This weight hangs on one side of a robot's crank and relieves the motor that turns it: at least 80 kg is wanted, centred about 1.2 m from the crank's axis. With x along the crank from that axis and z up across it, the crank's tail has a flat side face, 35 mm from its middle plane, with M20 threads square to it at (1134, 54), (1218, 128) and (1296, 92) mm, reached from the outer side. The crank swings through 150° at up to 75°/s and can be stopped hard by buffers; the surroundings are dusty and wet, and the yearly need is 150.

Only weight matters here, so cheap cast iron, sand-cast, is the natural choice. The block is 175 mm thick and comes to about 92 kg, which gives 92 × 9.81 × 1.2 = 1.08 kN m with the crank level.

Its sides lean in from the crank outward, which also draws the pattern. Only a foot standing 6 mm proud of the inner face is milled, not the whole side.

Screws through the full thickness would be very long. Three wells, Ø40 and 73 mm deep, bring the heads down to 102 mm from the joint, so M20 × 130 screws do, and the heads are out of the way.

So thick a block tends to shrink hollow in its middle. Four cored slots, reaching 115 mm in from the joint side, break up the mass so that it freezes more evenly. They are hidden against the crank. A small void may remain, and costs only a little weight.

The slots run 13 mm deeper than the screws' seats, so the wells must pass between them. Wells of Ø58 would break into the slots, by 2 mm at worst; Ø40 leaves about 7 mm of iron between them and still clears the Ø30 heads.

The block is far too heavy to hold up by hand while the screws go in, and a sling can slip off its leaning sides. So it has an M12 thread, 22 mm deep under a Ø50 spot face, in its top edge above the centre of mass: at x = 1197 mm, 88 mm out from the joint. The edge slopes there, so the spot face sinks in by up to 13 mm on one side, and is wide enough for the eye bolt's Ø30 collar and its ring. An M12 eye bolt carries 340 kg in a straight pull. It comes out again before the crank swings.

The model, in CadQuery:

```python
"""Near counterweight."""

import math
import cadquery as cq

DRAFT = 1.2
STOCK = 4  # machining allowance on cast faces

TAIL_HALF = 35
WEIGHT_FACE = 210
WEIGHT_INNER = [(974, 130, 24), (1000, 42, 30), (1112, -146, 26), (1245, -116, 120), (1326, -78, 40), (1346, 60, 500), (1348, 182, 50), (1300, 230, 70), (1206, 238, 110), (1090, 186, 200)]
WEIGHT_OUTER = [(1046, 128, 24), (1070, 22, 30), (1146, -100, 26), (1245, -110, 120), (1320, -73, 40), (1340, 60, 500), (1342, 179, 50), (1297, 224, 70), (1206, 232, 110), (1108, 184, 200)]
WEIGHT_HOLES, WEIGHT_HOLE_D, WEIGHT_HOLE_DEPTH = ((1134, 54), (1218, 128), (1296, 92)), 40, 73  # wider wells would break into the slots
WEIGHT_LIFT = (1197, 123, 220)  # the eye bolt's seat, above the centre of mass: x, distance from the crank's middle plane, z
WEIGHT_SLOTS = ((1096, 20, 140), (1134, -46, -8), (1178, -80, 180), (1256, -60, 180))  # x, from z, to z: cored from the hidden side, so that the block freezes sound
WEIGHT_FOOT = [(1112, 89, 8), (1112, 14, 8), (1178, 14, 8), (1178, -62, 8), (1256, -45, 8), (1256, 14, 8), (1296, 14, 8), (1322, 70, 20), (1322, 118, 20), (1214, 164, 30)]


def draft(height):
    return abs(height) * math.tan(math.radians(DRAFT))


def outline(corners, y, inset=0.0):
    """A side view (x, z) at y, bounded by straight lines and tangent arcs, drawn in by inset; corners run counterclockwise."""
    points = [cq.Vector(u, v, 0) for u, v, _ in corners]
    normals = []
    for p, q in zip(points, points[1:] + points[:1]):
        along = (q - p).normalized()
        normals.append(cq.Vector(along.y, -along.x, 0))
    arcs = []
    for k, (p, corner) in enumerate(zip(points, corners)):
        before, after = normals[k - 1], normals[k]
        middle = (before + after).normalized()
        r = math.copysign(corner[2], before.cross(after).z)
        centre = p - middle * (r / middle.dot(before))
        arcs.append([(centre + n * (r - inset)).toTuple()[:2] for n in (before, middle, after)])
    path = cq.Workplane("XZ", origin=(0, y, 0)).moveTo(*arcs[0][0])
    for arc, following in zip(arcs, arcs[1:] + arcs[:1]):
        path = path.threePointArc(arc[1], arc[2]).lineTo(*following[0])
    return path.close().val()


def drawn(corners, y0, y1, to=None):
    """An outline raised from y0 to y1 with the foundry's draft, or to a second outline."""
    taper = 0 if to else draft(y1 - y0)
    ends = [outline(corners, y0), outline(to or corners, y1, taper)]
    return cq.Workplane(obj=cq.Solid.makeLoft(ends, True))


def core(x, z0, z1, radius=14, height=150):
    length, taper = z1 - z0, draft(height)
    return (
        cq.Workplane("XZ")
        .center(x, (z0 + z1) / 2)
        .slot2D(length + 2 * radius, 2 * radius, 90)
        .workplane(offset=height)
        .slot2D(length + 2 * (radius - taper), 2 * (radius - taper), 90)
        .loft(ruled=True)
        .faces("<Y").edges().fillet(6)
    )


# What the pattern leaves in the sand
blank = (
    drawn(WEIGHT_INNER, -TAIL_HALF - 6, 20 - WEIGHT_FACE, to=WEIGHT_OUTER)
    .union(drawn(WEIGHT_OUTER, 20 - WEIGHT_FACE, -WEIGHT_FACE).faces("<Y").edges().fillet(16))
    .union(drawn(WEIGHT_FOOT, -TAIL_HALF - 6, -TAIL_HALF + STOCK))
)

# What the cores keep free
for slot in WEIGHT_SLOTS:
    blank = blank.cut(core(*slot))

# Counterweight joint
joint = cq.Workplane("XY").box(280, 5, 272, centered=False).translate((1060, -TAIL_HALF, -90))
piece = blank.cut(joint, clean=False)

# Screw wells and M20 clearance
piece = (
    piece.copyWorkplane(cq.Workplane("XZ", origin=(0, -WEIGHT_FACE, 0)))
    .pushPoints(WEIGHT_HOLES)
    .cboreHole(22, WEIGHT_HOLE_D, WEIGHT_HOLE_DEPTH, clean=False)
)

# Lifting spot face and M12 lifting thread
x, y, z = WEIGHT_LIFT
lift = (
    cq.Workplane("XZ", origin=(x, -y, z))
    .polyline([(0, 20), (25, 20), (25, 0), (6, 0), (6, -22), (5.1, -22), (5.1, -27), (0, -27 - 0.6 * 5.1)])
    .close()
    .revolve(360, (0, 0), (0, 1))
)
result = piece.cut(lift, clean=False)
```
